The roll axis of a camera gimbal turns on this shaft, which carries the whole camera frame in front of the motor. Heights are from the motor's mounting face.

- Two bearings, 15 mm bore and 5 mm wide, at 4.5 to 9.5 and 16 to 21 mm, with a sleeve between their inner rings.
- A ring nut, M15×1, at 0.7 to 4.5 mm, draws shaft and bearings together.
- Motor bell: 1.5 mm disc with a 17 mm bore, its top at 23 mm; bonded on, it passes only motor torque, 0.9 N m at most.
- Camera frame: two tube collars on a face at 27 mm, each 7 mm wide, centred 10 mm either side of the axis. Their M3 bolts are at ±15.5 mm along and ±10 mm across.
- Load: 60 N, 126 mm ahead of that face.
- Leads with 9 mm plugs must pass through the middle.
- Twenty a year.

The bearing seats, flange face and thread must run true to each other, so they are turned in one chucking. I take 7075-T6 for its strength, since the thread sits on a thin wall.

An 11 mm bore passes the 9 mm plugs and leaves 2 mm of wall under the 15 mm journal. At the front bearing the load bends the shaft with 60 × 134.5 = 8.1 N m, or about 34 MPa.

The shoulder at 21 mm meets the front bearing's inner ring, and 5 mm of thread at the foot take the ring nut. Above the shoulder, a 16.95 mm seat leaves room for the bell's adhesive.

The camera frame bolts to the shaft's own 4 mm flange, so its weight never passes through that bond. The flange is 44 mm across, with four M3 threads. Flats 28 mm apart trim it to just cover the collars, which reach 13.5 mm each way.

CAD program (CadQuery, mm):

```python
"""Roll spindle."""

import math
import cadquery as cq

BOND = 0.05
EDGE = 0.3
CLAMP_BOLTS = 31
LARGE = (76, 3)
DRIVE_H = 24
DRIVE_FLANGE_D = 44
DRIVE_BOSS_TOP = 18
DRIVE_BEARING = (15, 17.9, 18.4, 24, 5)
DRIVE_DISC = 20
DRIVE_CLAMPS = 20
DRIVE_HOLES = [(x * CLAMP_BOLTS / 2, y * DRIVE_CLAMPS / 2) for x in (-1, 1) for y in (-1, 1)]
SPINDLE_BORE = 11
SPINDLE_SEAT_D = 17
SPINDLE_FLATS = 28
SPINDLE_FOOT = 0.5


def eased(points):
    """A closed profile of (radius, height); a third number is a chamfer on that corner."""
    out = []
    for before, here, after in zip(points[-1:] + points[:-1], points, points[1:] + points[:1]):
        for other in (before, after) if len(here) > 2 else ():
            share = here[2] / math.dist(here[:2], other[:2])
            out.append((here[0] + share * (other[0] - here[0]), here[1] + share * (other[1] - here[1])))
        if len(here) == 2:
            out.append(here)
    return out


def spindle_profile(size):
    """The load is screwed to the spindle's own flange; the bell is bonded under it, and carries only the motor's torque."""
    top, flange, shoulder = (z + size[1] for z in (DRIVE_H, DRIVE_DISC, DRIVE_BOSS_TOP))
    seat = (SPINDLE_SEAT_D - BOND) / 2
    return eased([(SPINDLE_BORE / 2, SPINDLE_FOOT, 0.5), (DRIVE_BEARING[0] / 2, SPINDLE_FOOT, 0.7), (DRIVE_BEARING[0] / 2, shoulder), (seat, shoulder, EDGE),
                  (seat, flange), (DRIVE_FLANGE_D / 2, flange, EDGE), (DRIVE_FLANGE_D / 2, top, EDGE), (SPINDLE_BORE / 2, top, 0.8)])


size = LARGE

spindle = (
    cq.Workplane("XZ")
    .polyline(spindle_profile(size))
    .close()
    .revolve(360, (0, 0, 0), (0, 1, 0))
    .intersect(cq.Workplane("XY").box(2 * DRIVE_FLANGE_D, SPINDLE_FLATS, 4 * DRIVE_H))
    .faces(">Z")
    .workplane(origin=(0, 0, 0))
    .pushPoints(DRIVE_HOLES)
    .hole(3)
)

result = spindle
```
